Design the disc that closes the 152.4 mm bore of a high-vacuum valve. A carriage slides it 163 mm into place, clear of the seat, then presses it on.

Distances run from the seat's plane and the bore's axis:

- The seat is a flat ring, 152.4 to 166 mm in diameter. Shut, the disc stands 0.05 mm off it and may touch it under pressure.
- Seal: FKM ring, 156 mm bore, 3.5 mm cord, squeezed 20 to 25%. It must stay in place when open and trap no air.
- The disc hangs on an 8 mm pin, 14.05 mm behind the seat, free between 28.3 and 39.7 mm on each side of the axis.
- Lifted 2.5 mm, its back rests on the carriage at 9.55 mm. Beyond 81 mm radius, clips reach in to 9.3 mm.
- Largest radius: 86 mm.
- Load: 1 bar from either side, plus about 1.6 kN of seal squeeze.
- 1e-9 mbar, 150 °C bake, 20,000 cycles; 400 a year.

Pressure from the seat side is the hard case: 2.0 kN of air and about 1.6 kN of seal force bend the disc over its pin. The average stress there is (1.0 kN × 34 mm + 0.8 kN × 51 mm)/(168 × 7²/6 mm³) = 55 MPa, low enough for 304.

Stiffness matters more, so the disc takes all the depth there is: 9.55 − 2.5 − 0.05 = 7 mm. At 5 mm it would bend (7/5)³ = 2.7 times as far and unload the seal's edge. The back is bevelled to 5.5 mm at the rim, because a full 7 mm would hit the clips by 0.25 mm.

The groove is a dovetail 2.6 mm deep, which squeezes the cord (3.5 − 2.6 − 0.05)/3.5 = 24%. Its rounded mouth is 3.3 mm wide and holds the 3.5 mm cord. The cutter's 6.2 mm entry stays open as the vent.

I turn the disc with a raised middle and mill that down to two 11 mm bosses, which leaves 0.2 mm on each side. One cross hole lets the disc tilt on the pin and level itself on the seat.

The part in FreeCAD (millimetres):

```python
"""Gate. The sealing face lies on z = 0."""

import FreeCAD as App
import Part
from FreeCAD import Vector
from math import cos, radians, sin, tan

SEAT_PROUD = 0.5
CASE_T = 37
WALL = 3
ROOM_T = CASE_T - 2 * WALL
PIN_D = 8
GATE_D, GATE_T, GATE_BACK, GATE_RIM = 168, 7, 156, 5.5
GATE_GAP = 0.05
SEAL_BORE, SEAL_CORD = 156, 3.5  # squeezed 24% when shut, 0.7 to 1.6 clear of the seat when it travels
DOVETAIL_W, DOVETAIL_DEEP, DOVETAIL_ANGLE, DOVETAIL_R, VENT_D = 6, 2.6, 60, 0.2, 6.2
LUG, LUG_AT, PIN_H = 11, 34, 7
GATE_Y = SEAT_PROUD + GATE_GAP - ROOM_T / 2
CENTRE = Vector(0, GATE_Y + GATE_T + PIN_H, 0)
SEAL_R = (SEAL_BORE + SEAL_CORD) / 2
MOUTH_W = DOVETAIL_W - 2 * DOVETAIL_DEEP / tan(radians(DOVETAIL_ANGLE))


def lip(side):
    """The rounded lip of the groove's mouth: its points on the face, mid-arc and on the groove's wall."""
    corner = SEAL_R + side * MOUTH_W / 2
    angle = radians(DOVETAIL_ANGLE)
    reach = DOVETAIL_R / tan(angle / 2)
    return (Vector(corner + side * reach, 0, 0),
            Vector(corner + side * (reach - DOVETAIL_R * cos(angle / 2)), 0, DOVETAIL_R * (1 - sin(angle / 2))),
            Vector(corner + side * reach * cos(angle), 0, reach * sin(angle)))


pin = CENTRE.y - GATE_Y

# the bevel on its back clears the wheels' clips
face_in, mid_in, wall_in = lip(-1)
face_out, mid_out, wall_out = lip(1)
edges = [Part.LineSegment(Vector(0, 0, 0), face_in).toShape(),
         Part.Arc(face_in, mid_in, wall_in).toShape()]
edges += Part.makePolygon([wall_in,
                           Vector(SEAL_R - DOVETAIL_W / 2, 0, DOVETAIL_DEEP),
                           Vector(SEAL_R + DOVETAIL_W / 2, 0, DOVETAIL_DEEP),
                           wall_out]).Edges
edges.append(Part.Arc(wall_out, mid_out, face_out).toShape())
edges += Part.makePolygon([face_out,
                           Vector(GATE_D / 2, 0, 0),
                           Vector(GATE_D / 2, 0, GATE_RIM),
                           Vector(GATE_BACK / 2, 0, GATE_T),
                           Vector(0, 0, GATE_T),
                           Vector(0, 0, 0)]).Edges
section = Part.Face(Part.Wire(edges))
gate = section.revolve(Vector(0, 0, 0), Vector(0, 0, 1), 360)

# the cutter's way in, which vents the groove
gate = gate.cut(Part.makeCylinder(VENT_D / 2, DOVETAIL_DEEP, Vector(-SEAL_R, 0, 0)))

lugs = [Part.makeBox(LUG, LUG, pin + LUG / 2, Vector(-LUG / 2, y - LUG / 2, 0)) for y in (-LUG_AT, LUG_AT)]
gate = gate.multiFuse(lugs).removeSplitter()
gate = gate.cut(Part.makeCylinder(PIN_D / 2, GATE_D, Vector(0, -GATE_D / 2, pin), Vector(0, 1, 0)))

result = gate.removeSplitter()
Part.show(result)
```
